A toy robot's chest has four windows that should glow blue, and I need what fills them. Measure from the midline, from the floor, and forward from the body's split.

The chest wall is 1.6 thick and curved. Its lower windows span x = 5 to 33 on each side, 166 to 175 high; their inner edge slopes from x = 5 at the bottom to 8 at the top. The upper ones span x = 15 to 30, 181 to 189 high. A circuit board goes in afterwards, its front face 24 forward, with a 3 mm blue lamp at (±21.5, 170.5). It spans x = -27 to 27, 153.5 to 183 high. The wall carries the board on two 4.4 mm posts at (±9, 179) and a pin at (0, 155), which must stay free.

A child's finger will push on the panes, and nothing may come loose inside or out. It is fitted from inside. 100,000 a year.

Four loose panes would mean four things to place and glue. One moulding with all four is dropped in once, so I join the panes by a web behind the wall. I use a clear blue grade of ABS, injection moulded.

The web follows the wall's inner curve, 0.15 mm behind it, and is 1.25 mm thick, but 2.5 mm from 173 to 183 high. It lies behind the bars between the windows, so the part can't go out through the front. The panes enter the windows with 0.15 mm all round and stop 0.2 mm below the chest's surface.

Three 2.4 mm posts reach back to the board, which stops them; the 0.15 mm between web and wall stays as play. A finger's push therefore goes into the board and its screws, and no glue is needed.

The thicker strip carries the upper panes, which the web holds only at their foot. A push of 50 N at a pane's middle acts 6.5 mm above the post's edge, where the web is 13.8 mm wide. At 1.25 mm thick it would bend with 50 × 6.5 / (13.8 × 1.25² / 6) = 90 MPa, and ABS yields at about 45. The 2.5 mm, thickened inward, bring this down to 23 MPa. Where the strip runs behind the panes' edges the part is about 4 mm thick against the panes' 2.8, so it must cool about twice as long.
 The web's upper middle is left out to clear the board's posts. Behind the windows the inner face has flats where the curve would leave thin edges.

The model, in FreeCAD:

```python
"""Chest lens. X runs across from the midline, Y up from the floor, Z forward from the body's split."""

import math
import FreeCAD as App
import Part
from FreeCAD import Vector

WALL = 1.6
DRAFT = 1.0
RIB_DRAFT = 0.6
FAR = 60  # beyond the outside of any shell
CHEST = dict(rows=[(119, -34, 34, 24, 26, 2.7), (130, -34.5, 34.5, 25.5, 28, 2.7), (141, -36, 36, 29.5, 29, 3), (152, -37.5, 37.5, 34.5, 30, 3.6),
                   (165, -38.5, 38.5, 37.5, 30, 4.4), (173, -38.5, 38.5, 37, 30, 4.7), (195.6, -38, 38, 35, 29, 4.8)], start=(3.6, 0.15, 0.2, 0.7), end=(17, 0.36, 0.85))
UPPER_WINDOW = [(15.2, 181), (30.2, 181), (29.7, 189), (15.2, 189)]
LOWER_WINDOW = [(4.8, 166), (32.3, 166), (33.3, 175), (7.8, 175)]
LENS_FOOT = 164.3
BOARD_DEPTH = 24


def tan(angle):
    return math.tan(math.radians(angle))


def flipped(points):
    return [(-x, y) for x, y in reversed(points)]


def across(points):
    """A symmetric outline from its one side."""
    return [*points, *flipped(points)]


def pair(points):
    return [points, flipped(points)]


def rect(x0, x1, y0, y1):
    return [(x0, y0), (x1, y0), (x1, y1), (x0, y1)]


def outline_wire(points, z, r=0, grow=0):
    """An outline at height z, grown all round, with corners of radius r."""
    turn = sum(a[0] * b[1] - a[1] * b[0] for a, b in zip(points, [*points[1:], points[0]]))
    points = [Vector(x, y, z) for x, y in (points if turn > 0 else reversed(points))]
    corners = []
    for a, b, c in zip([points[-1], *points[:-1]], points, [*points[1:], points[0]]):
        u, v = (b - a).normalize(), (c - b).normalize()
        corner = b + Vector(u.y + v.y, -u.x - v.x, 0) * (grow / (1 + u.dot(v)))
        corners.append((corner, u, v))
    if not r:
        ends = [corner for corner, u, v in corners]
        return Part.makePolygon([*ends, ends[0]])
    arcs = []
    for corner, u, v in corners:
        half = u.getAngle(v) / 2
        reach = r * math.tan(half)
        middle = corner + (v - u).normalize() * (r / math.cos(half) - r)
        arcs.append((corner - u * reach, middle, corner + v * reach))
    edges = []
    for arc, following in zip(arcs, [*arcs[1:], arcs[0]]):
        edges.append(Part.Arc(*arc).toShape())
        edges.append(Part.LineSegment(arc[2], following[0]).toShape())
    return Part.Wire(edges)


def slab(points, z0, z1, draft=0, r=0, grow=0):
    """An outline, with corners of radius r and grown all round, that narrows by its draft from z0 to z1."""
    foot = outline_wire(points, z0, r, grow)
    if not draft:
        return Part.Face(foot).extrude(Vector(0, 0, z1 - z0))
    inset = abs(z1 - z0) * tan(draft)
    return Part.makeLoft([foot, outline_wire(points, z1, max(r - inset, 0), grow - inset)], True, True)


def post(at, z0, z1, d, draft=0):
    """A round post along Z, d across at z0, that widens by its draft toward z1."""
    return Part.makeCone(d / 2, d / 2 + (z1 - z0) * tan(draft), z1 - z0, Vector(*at, z0))


def relief(body, *outlines):
    """What lies of a body within some outlines."""
    return Part.makeCompound([body.common(o) for o in outlines])


def spline(points, first, last):
    """A smooth cubic through points at parameters 0, 1, 2..., with the given derivatives at its ends."""
    n = len(points) - 1
    sums, shares = [first], [0]
    for k in range(1, n):
        shares.append(1 / (4 - shares[-1]))
        sums.append(((points[k + 1] - points[k - 1]) * 3 - sums[-1]) * shares[-1])
    rates = [last]
    for g, h in zip(reversed(sums), reversed(shares)):
        rates = [g - rates[0] * h, *rates]
    poles = [points[0], points[0] + first * (1 / 3)]
    for k in range(n - 1):
        poles.append((points[k + 1] - rates[k + 1] * (1 / 3)) * 2 - (points[k] + rates[k] * (1 / 3)))
    poles += [points[-1] - last * (1 / 3), points[-1]]
    curve = Part.BSplineCurve()
    curve.buildFromPolesMultsKnots(poles, [4] + [1] * (n - 1) + [4], [float(k) for k in range(n + 1)], False, 3)
    return curve.toShape()


def section(s, a0, a1, top, full, base, slope, tilt):
    """One arch of a sculpted body. It leans in by slope and along the body by tilt: the draft."""
    mid, half, high, spans = (a0 + a1) / 2, (a1 - a0) / 2, top - base, 16
    lean = min(slope * high, 0.6 * half)
    turns = [k * math.pi / 400 for k in range(401)]
    rise = [math.sin(t) ** (2 / full) if 0 < k < 400 else 0 for k, t in enumerate(turns)]
    fine = [(mid + (half - lean * r) * math.copysign(abs(math.cos(t)) ** (2 / full), math.cos(t)), base + high * r) for t, r in zip(turns, rise)]
    run = [0]
    for a, b in zip(fine, fine[1:]):
        run.append(run[-1] + math.dist(a, b))
    stops = [run[-1] * k / spans for k in range(1, spans)]
    spots = [(sum(d <= at for d in run) - 1, at) for at in stops]
    flat = [fine[0], *([p + (q - p) * (at - run[i]) / (run[i + 1] - run[i]) for p, q in zip(fine[i], fine[i + 1])] for i, at in spots), fine[-1]]
    points = [Vector(a, s + tilt * z, z) for a, z in flat]
    ways = [Vector(-lean, way * high * tilt, way * high).normalize() * (run[-1] / spans) for way in (1, -1)]
    return Part.Wire([spline(points, *ways), Part.LineSegment(points[-1], points[0]).toShape()])


def closing(row, depth, wide, high, least=0.0):
    """Rows that round an end off; from a least fraction on, the rounding leaves an edge."""
    s, a0, a1, top, full = row
    mid, half = (a0 + a1) / 2, (a1 - a0) / 2
    return [(s + depth * (1 - math.sqrt(1 - f * f) / math.sqrt(1 - least * least)), mid - half * f ** wide, mid + half * f ** wide, top * f ** high, full)
            for f in (0.14, 0.2, 0.3, 0.4, 0.5, 0.6, 0.7, 0.8, 0.87, 0.93, 0.97, 0.99, 1) if f >= least]


def even(rows):
    """Rows at even steps, on curves that pass through the given ones and never overshoot them."""
    steps = [math.hypot(b[0] - a[0], max(abs(v - u) for u, v in zip(a[1:4], b[1:4]))) for a, b in zip(rows, rows[1:])]
    rates = [[(v - u) / h for u, v in zip(a, b)] for a, b, h in zip(rows, rows[1:], steps)]
    slopes = [rates[0], *([2 * p * q / (p + q) if p * q > 0 else 0 for p, q in zip(a, b)] for a, b in zip(rates, rates[1:])), rates[-1]]
    out, count = [], min(max(round(sum(steps) / 2.5), 24), 40)
    for i in range(count):
        s, k = i * sum(steps) / (count - 1), 0
        while k < len(steps) - 1 and s > steps[k]:
            s, k = s - steps[k], k + 1
        t, h = s / steps[k], steps[k]
        out.append([(1 + 2 * t) * (1 - t) ** 2 * a + t * (1 - t) ** 2 * h * p + t * t * (3 - 2 * t) * b + t * t * (t - 1) * h * q
                    for a, b, p, q in zip(rows[k], rows[k + 1], slopes[k], slopes[k + 1])])
    return out


def sculpt(form, half, wall=0.0):
    """One half (0 or 1) of a sculpted body along Y, running a little past its parting. With a wall, the room in it; with a negative one, a raised skin."""
    rows = [(*r[:3], r[3 + half], r[5]) for r in form["rows"]]
    near = [(rows[max(k - 1, 0)], rows[min(k + 1, len(rows) - 1)]) for k in range(len(rows))]
    rows = [(r[0], *(r[i] + way * wall * math.hypot(1, (b[i] - a[i]) / (b[0] - a[0])) for i, way in ((1, 1), (2, -1), (3, -1))), r[4]) for r, (a, b) in zip(rows, near)]
    for way, how in ((1, form.get("start")), (-1, form.get("end"))):
        first, *rest = rows[::way]
        first = (first[0] + way * (wall if how else -abs(wall) / 2), *first[1:])
        rows = ((closing(first, way * max(how[0] - wall, 0.7), *how[1:]) if how else [first]) + rest)[::way]
    rows = even(rows)
    near = [(rows[max(k - 1, 0)], rows[min(k + 1, len(rows) - 1)]) for k in range(len(rows))]
    steep = [min(math.hypot(1, max(abs(b[1] - a[1]), abs(b[2] - a[2])) / (b[0] - a[0])), 2) for a, b in near]
    tilts = [tan(DRAFT) * (1 - 2 * (r[0] - rows[0][0]) / (rows[-1][0] - rows[0][0])) for r in rows]
    return Part.makeLoft([section(*r, -1.2 - 0.2 * wall, tan(DRAFT) * k, t) for r, k, t in zip(rows, steep, tilts)], True, False, False, 8)


FRONT = 0


def windows(grow=0.0):
    return [slab(o, 18, 45, DRAFT, 1 + grow, grow + 0.25) for w in (UPPER_WINDOW, LOWER_WINDOW) for o in pair(w)]


def lens_lands():
    """Flats under the windows where the chest falls away steeply, in place of feather edges."""
    return [slab(rect(-40, 40, LOWER_WINDOW[0][1] - 1, LOWER_WINDOW[2][1] + 1), 0, 27.4), slab(rect(-40, 40, UPPER_WINDOW[0][1] + 3, UPPER_WINDOW[2][1] + 1), 0, 23.4)]


web = across([(30, LENS_FOOT), (28, 183), (17, 183), (13.5, 176.2)])
inside = sculpt(CHEST, FRONT, WALL + 1.4)
strip = slab(rect(-40, 40, 173, 183), 36, 0, RIB_DRAFT)  # here the web is 1.25 thicker, to carry the upper panes
part = relief(sculpt(CHEST, FRONT, WALL + 0.15), slab(web, 10, FAR, r=0.8))
part = part.fuse(relief(sculpt(CHEST, FRONT, 0.2), *windows(-0.15))).removeSplitter()
part = part.cut(inside.cut(strip))
part = part.cut(inside.translated(Vector(0, 0, -1.25)))
for land in lens_lands():
    part = part.cut(land)
part = part.fuse(relief(sculpt(CHEST, FRONT, WALL + 0.8), *[post(at, BOARD_DEPTH, 40, 2.4, RIB_DRAFT) for at in ((-22, 177.3), (22, 177.3), (0, 166.5))]))  # the board stops these

result = part.removeSplitter()
Part.show(result)
```
